Cover the right half of a demolition robot's motor bay. It must come off sideways without tools, stand sun, dust and knocks, and cope with a 40 degree temperature swing. Quantity: 250 a year.

The datum is the slewing axis at floor level, x forward. The cover runs from x -620 to 240 and from the seam on the middle plane to at most 385 mm out. A turret of 300 mm radius turns in its middle.

Below, it lies on a steel lip 372 mm out at 460 up, leaning inward 3.4 degrees, with M6 threads at x -560, -190 and 190. At the ridge, rubber pads on a sloping rail support it 46 mm from the seam, at x -575 (859 up) and -430 (782 up), also with M6 threads. A stop button with a 29.5 mm neck and a 40 mm head stands on the seam at x -570. A switch knob reaches 720 up at x -465, 297 out.

A shell 860 mm long at 250 a year suits thermoforming, whose mould is cheap beside an injection tool. ASA stands sunlight, and at 4 mm it takes knocks.

I form it from the side, the way it also comes off. That asks for draft on everything lying crosswise, so the top falls about 3 degrees from the seam. A recess 7 mm deep with sloping flanks stiffens the long flat side.

The turret's opening is routed at 326 mm radius, 26 mm clear. At the seam, half of a 36 mm round notch fits the stop button's neck. The half slides out under the button's head, which stays in place.

ASA grows about 0.095 mm per metre and degree. Over the 750 mm between the outer sill screws that is 2.9 mm in a 40 degree swing, or 1.4 mm at each end. The holes are therefore 9 mm for M6 thumb screws, which leaves 1.5 mm all round, and rubber washers let the skin slide.

The part in build123d (millimetres):

```python
"""Right hood."""

import math
from functools import cache
from build123d import *

HOOD_T, SILL_Y, SILL_Z, HOOD_LEAN, HOOD_CROWN, HOOD_WELL, HOOD_SEAM = 4, 378, 430, 0.06, 0.055, 326, 1
HOOD_ROWS = [(-620, 722, 200, 872), (-520, 708, 206, 838), (-425, 695, 222, 778), (-330, 681, 240, 722), (-190, 660, 258, 692), (20, 626, 272, 656), (240, 592, 280, 622)]
SCOOP = [(-580, 527, 20), (-170, 513, 120), (70, 572, 9), (-580, 632, 20)]
SCOOP_DEEP, SCOOP_FLANK, HOOD_PAST = 7, 22, 32
HOOD_SCREWS = (-560, -190, 190)
SILL_SCREW_Z = 460
RIDGE_SCREWS, RIDGE_SCREW_Y = (-575, -430), 46  # into the rail, beside the seam
HOOD_HOLE = 9
HOOD_WASHER_SET = 3.3
HOOP_X = -640
HOOP_D = 35
PANEL_X = HOOP_X - HOOP_D / 2  # front face of the steel panel behind the hood, where the rail starts
STOP_X = -570
STOP_NOTCH = 36
HOOD_RAIL_PATH = [(PANEL_X, 868), (-600, 868), (-520, 839.5), (-400, 762.5)]


def sin(angle):
    return math.sin(math.radians(angle))


def tan(angle):
    return math.tan(math.radians(angle))


def rounded_edges(points, closed):
    """Lines through (x, y) or (x, y, corner radius)."""
    spots, ends, arcs = [Vector(*p[:2]) for p in points], [], []
    for k, point in enumerate(points):
        here = spots[k]
        if len(point) < 3 or not point[2]:
            ends.append((here, here))
            arcs.append(None)
            continue
        back, on = (spots[k - 1] - here).normalized(), (spots[(k + 1) % len(spots)] - here).normalized()
        half = math.degrees(math.acos(back.dot(on))) / 2
        ends.append((here + back * (point[2] / tan(half)), here + on * (point[2] / tan(half))))
        crest = here + (back + on).normalized() * (point[2] / sin(half) - point[2])
        arcs.append(Edge.make_three_point_arc(ends[-1][0], crest, ends[-1][1]))
    edges = []
    for k in range(len(points) - (not closed)):
        edges += [arcs[k], Edge.make_line(ends[k][1], ends[(k + 1) % len(points)][0])]
    return [edge for edge in edges if edge]


def facing_up(edges):
    face = Face(Wire(edges))
    return face if face.normal_at().Z > 0 else -face


def outline(*points):
    """A face inside the points (x, y) or (x, y, corner radius)."""
    return facing_up(rounded_edges(points, closed=True))


def mirrored(*points):
    """The points of a right half, followed by their images across the y axis."""
    return [*points, *((-p[0], *p[1:]) for p in reversed(points))]


def shifted(points, distances):
    """A polyline with each of its lines moved to its left by its own distance."""
    spots = [Vector(*p[:2]) for p in points]
    lefts = [Vector(0, 0, 1).cross(b - a).normalized() for a, b in zip(spots, spots[1:])]
    moved = [spots[0] + lefts[0] * distances[0]]
    for spot, a, b, p, q in zip(spots[1:], lefts, lefts[1:], distances, distances[1:]):
        moved.append(spot + Vector(p * b.Y - q * a.Y, q * a.X - p * b.X) / a.cross(b).Z)
    return [(p.X, p.Y) for p in (*moved, spots[-1] + lefts[-1] * distances[-1])]


UP = (Align.CENTER, Align.CENTER, Align.MIN)
DOWN = (Align.CENTER, Align.CENTER, Align.MAX)


def spot(point, way):
    """A place whose z axis points that way."""
    return Plane(point, z_dir=way).location


def drilled(places, diameter, depth):
    """Holes into the part that is being built, down the z axis of each place."""
    with Locations(*places):
        Cylinder(diameter / 2, depth, align=DOWN, mode=Mode.SUBTRACT)


def block(x, y, z, mode=Mode.ADD):
    """A box between pairs of coordinates, in the part that is being built."""
    with Locations((sum(x) / 2, sum(y) / 2, sum(z) / 2)):
        Box(*(abs(high - low) for low, high in (x, y, z)), mode=mode)


def stub(point, way, diameter, length, mode=Mode.ADD):
    """A round bar from a point, in the part that is being built."""
    with Locations(spot(point, way)):
        Cylinder(diameter / 2, length, align=UP, mode=mode)


def sill_y(z):
    """Half the width of the hood's flat side at a height."""
    return SILL_Y - HOOD_LEAN * (z - SILL_Z)


def sill_spot(x, side):
    return spot((x, side * sill_y(SILL_SCREW_Z), SILL_SCREW_Z), (0, side, HOOD_LEAN))


def evened(rows, count):
    """Rows at even steps of x, on smooth curves through the given ones, which run straight on for a step past both ends."""
    def slope(k, column):
        a, b = rows[max(k - 1, 0)], rows[min(k + 1, len(rows) - 1)]
        return (b[column] - a[column]) / (b[0] - a[0])

    def beyond(k, run):
        return [value + run * slope(k, c) for c, value in enumerate(rows[k])]

    even = []
    for x in (rows[0][0] + (rows[-1][0] - rows[0][0]) * i / count for i in range(count + 1)):
        k = max(k for k in range(len(rows) - 1) if rows[k][0] <= x)
        a, b, run = rows[k], rows[k + 1], rows[k + 1][0] - rows[k][0]
        t = (x - a[0]) / run
        even.append([a[c] + (b[c] - a[c]) * t * t * (3 - 2 * t) + run * t * (1 - t) * (slope(k, c) * (1 - t) - slope(k + 1, c) * t) for c in range(len(a))])
    step = even[1][0] - even[0][0]
    return [beyond(0, -step), *even, beyond(len(rows) - 1, step)]


def hood_line(row, start=0):
    """Half the outline across the hood at one row, from the sill to the middle."""
    _, shoulder, top_y, top_z = row
    return [(sill_y(SILL_Z - start), SILL_Z - start), (sill_y(shoulder), shoulder), (top_y, top_z), (0, top_z + HOOD_CROWN * top_y)]


def hood_body(rows, wall=0, past=0, whole=False):
    """The solid under the left half of the skin (or under all of it), less a wall; it runs `past` the sill and the seam."""
    rows = evened(rows, 2 * len(rows))
    lines, sections = [hood_line(row, past) for row in rows], []
    for k, row in enumerate(rows):
        before, after = max(k - 1, 0), min(k + 1, len(rows) - 1)
        run, walls = rows[after][0] - rows[before][0], []
        for i in range(3):  # the wall is measured square to a skin that slopes along x
            across = (Vector(*lines[k][i + 1]) - Vector(*lines[k][i])).normalized()
            rise = sum(across.cross(Vector(*lines[after][j]) - Vector(*lines[before][j])).Z for j in (i, i + 1)) / 2
            walls.append(wall * math.hypot(1, rise / run))
        sill, shoulder, top, ridge = shifted(lines[k], walls)
        half = [(sill[0] + HOOD_LEAN * (sill[1] - SILL_Z + past), SILL_Z - past), (*shoulder, 36 - wall), (*top, 70 - wall)]
        crest = (-past * (not whole), ridge[1] + HOOD_CROWN * (ridge[0] + past * (not whole)))
        points = [*half, (*crest, 600 - wall), *mirrored(*half)[3:]] if whole else [*half, crest, (-past, SILL_Z - past)]
        sections.append((Plane.YZ.offset(row[0]) * outline(*points)).outer_wire())
    return Solid.make_loft(sections)


def scoop(wall):
    """The long recess in the hood's left side, with a wall round it."""
    plane = Plane((0, SILL_Y, SILL_Z), x_dir=(1, 0, 0), z_dir=(0, -1, -HOOD_LEAN))
    rings = []
    for depth in (-2, SCOOP_DEEP + wall):
        points = [(x, z - SILL_Z) for x, z, _ in SCOOP]
        grow = (SCOOP_DEEP - depth) / tan(SCOOP_FLANK) + wall / sin(SCOOP_FLANK)
        corners = shifted([points[-1], *points, points[0]], [-grow] * (len(points) + 1))[1:-1]
        rings.append((plane.offset(depth) * outline(*((*p, r + grow) for p, (_, _, r) in zip(corners, SCOOP)))).outer_wire())
    return Solid.make_loft(rings, ruled=True)


def hood_room():
    return hood_body(HOOD_ROWS, HOOD_T, HOOD_PAST) - scoop(HOOD_T)


def ridge_spot(x, side, rise=0):
    """A place over the top face of the hood's rail, square to it."""
    (x0, z0), (x1, z1) = next((a, b) for a, b in zip(HOOD_RAIL_PATH, HOOD_RAIL_PATH[1:]) if x < b[0])
    slope = (z1 - z0) / (x1 - x0)
    return spot((x, side * RIDGE_SCREW_Y, z0 + slope * (x - x0)), (-slope, 0, 1)) * Pos(0, 0, rise)


STOP_NOTCH_X = round(ridge_spot(STOP_X, 0, HOOD_WASHER_SET + HOOD_T / 2).position.X)


@cache
def make_left_hood():
    with BuildPart() as part:
        add(hood_body(HOOD_ROWS))
        block((HOOD_ROWS[0][0], HOOD_ROWS[-1][0]), (HOOD_SEAM, 1000), (0, 1000), Mode.INTERSECT)
        add(scoop(0), mode=Mode.SUBTRACT)
        add(hood_room(), mode=Mode.SUBTRACT)
        stub((0, 0, 0), (0, 0, 1), 2 * HOOD_WELL, 1000, Mode.SUBTRACT)
        stub((STOP_NOTCH_X, 0, 0), (0, 0, 1), STOP_NOTCH, 1000, Mode.SUBTRACT)
        drilled([sill_spot(x, 1) for x in HOOD_SCREWS], HOOD_HOLE, HOOD_T + 1)
        drilled([ridge_spot(x, 1, 10) for x in RIDGE_SCREWS], HOOD_HOLE, 10)
    return part.part


with BuildPart() as part:
    add(make_left_hood().mirror(Plane.XZ))

result = part.part
```
